A desk arm sometimes carries our hand-worn device, and this piece connects the two. Five a year, for dry indoor use.

The device has a round socket, 6.2 mm in bore and 13 mm deep. Measure from its floor. A 2 mm cross pin passes 6.5 mm out, its top leaning 24° from the upright toward the wrist. Piece and pin are glued in, which takes up their play. The piece leaves the socket sideways from the hand and must turn back over the wrist. It may reach no more than 23 mm beyond the socket's mouth, where the thumb lever ends.

The arm's coupling takes at least 25 mm of straight 6 mm round tube. Its own 2 mm pin stands upright, 4 mm from the end. The arm pushes there with up to 10 N in any direction, and the device weighs about 145 g.

Both ends call for a 6 mm round section, so one bent tube does the job without a joint. It is stainless steel 304 with a 0.5 mm wall.

The first leg is 13.5 mm long. It fills the 13 mm socket, and the bend starts just outside. One 120° bend at a 13 mm centreline radius turns the tube back toward the wrist, reaching about 16.5 mm beyond the mouth. A straight 30 mm tail then gives the coupling its 25 mm.

The arm's push acts about 42 mm from the socket's mouth. The tube's section modulus is 11 mm³, so 10 N gives 10 × 42 / 11 = 38 MPa, low for this steel. Each end has a 2.2 mm cross hole for its 2 mm pin. The hole at the socket leans 24° to match, and the rims are chamfered for insertion.

The part in build123d (millimetres):

```python
"""Stem. It starts at the floor of its socket, along -Y, and bends back over the wrist."""

from build123d import *

SLOPE = 24  # lean of the socket's cross pin: its top tips toward the wrist, +X
LEAD_IN = 0.3
STEM_D, STEM_WALL, STEM_R, STEM_BEND = 6, 0.5, 13, 120
STEM_END_Y = 4
STEM_LEG = 13.5
STEM_TAIL = 30
STEM_PIN_Y = -2.5
STEM_HOLE = 2.2
ARM_HOLE, ARM_HOLE_FROM_END = 2.2, 4  # for the cross pin of the arm's coupling

with BuildPart() as stem:
    with BuildLine() as path:
        leg = Line((0, 0), (0, -STEM_LEG))
        bend = JernArc(leg @ 1, leg % 1, STEM_R, STEM_BEND)
        PolarLine(bend @ 1, STEM_TAIL, direction=bend % 1)
    with BuildSketch(Plane.XZ):
        Circle(STEM_D / 2)
        Circle(STEM_D / 2 - STEM_WALL, mode=Mode.SUBTRACT)
    sweep(path=path.wire())
    chamfer([f.outer_wire().edge() for f in stem.faces().filter_by(GeomType.PLANE)], LEAD_IN)
    with Locations(Pos(0, STEM_PIN_Y - STEM_END_Y, 0) * Rot(0, SLOPE, 0)):
        Cylinder(STEM_HOLE / 2, 2 * STEM_D, mode=Mode.SUBTRACT)
    with Locations(bend @ 1 + (bend % 1) * (STEM_TAIL - ARM_HOLE_FROM_END)):
        Cylinder(ARM_HOLE / 2, 2 * STEM_D, mode=Mode.SUBTRACT)

result = stem.part
```
